- Carries the foot of an upright syringe that lifts a model excavator's boom, and lets it rock by about 56° as the boom moves.
- Datum: the rocking axis, level, midway between two upright cheeks.
- Cheeks: inner faces 24 mm apart, 3 mm thick, each with a 4.5 mm round hole on the axis.
- Syringe: its centre line crosses the axis at the middle. It has a flat shoulder 12 mm across and a nozzle tapering from 4.6 to 4.0 mm over 10 mm, pointing down. A soft tube is pushed on from below.
- Room: a cross plate stands 10.5 mm ahead of the axis.
- Load along the syringe: 10 N in work, 50 N when forced, 12 N in pull.
- 3,000 a year, for pupils to assemble without glue.

Seat and hinge can be one flat piece here, because the push passes straight through the axis. It is laser-cut from 3 mm plywood.

The body is 23 × 12 mm, with 0.5 mm of play beside each cheek and as deep as the syringe's shoulder. Its corners swing at 6.2 mm, well clear of the cross plate. A 3 mm wide tab at each end makes a 3 × 3 mm trunnion. Its diagonal is 4.24 mm, so it turns in the 4.5 mm hole without a pin, and it ends flush with the cheek.

The nozzle's hole is 4.3 mm. The cone is 0.30 mm tight at the shoulder and 0.12 mm at the far face, so it wedges, and the tube pushed up behind holds it against the pull.

At 50 N, with 27 mm between cheek centres, the section through the hole sees at most 337 N mm / 11.55 mm³ = 29 MPa. That holds only if the face grain runs from cheek to cheek, so the parts must be laid that way on the sheet. Across the grain, only the 1 mm core of three equal plies would work, at 337 N mm / 1.28 mm³ = 263 MPa, and the seat would break. Samples with the grain from cheek to cheek should prove that the seat bears the 50 N.

The part in CadQuery (millimetres):

```python
"""Boom seat. The rocking axis runs along X at z = 1.5, in the middle of the sheet; the syringe's shoulder sits on the face at z = 3."""

import cadquery as cq

T = 3
SIDE_PLAY = 0.5             # between plates that turn on each other
TAB_LEAD = 0.4              # lead-in at the tabs' corners
PEDESTAL_GAP = 24
BOOM_SEAT_W = 12
NOZZLE_HOLE = 4.3           # the Luer cone wedges in it, 0.3 to 0.12 tight; the standard's shortest (7.5 long, 4.45 at its root) still grips


def tabs(span, width):
    """A strip along X whose two ends are tabs."""
    return cq.Workplane("XY").rect(span, width).extrude(T).edges("|Z").chamfer(TAB_LEAD)


seat = (
    cq.Workplane("XY")
    .rect(PEDESTAL_GAP - 2 * SIDE_PLAY, BOOM_SEAT_W)
    .extrude(T)
    .union(tabs(PEDESTAL_GAP + 2 * T, T))
    .faces(">Z")
    .workplane(origin=(0, 0, T))
    .hole(NOZZLE_HOLE)
)

result = seat
```
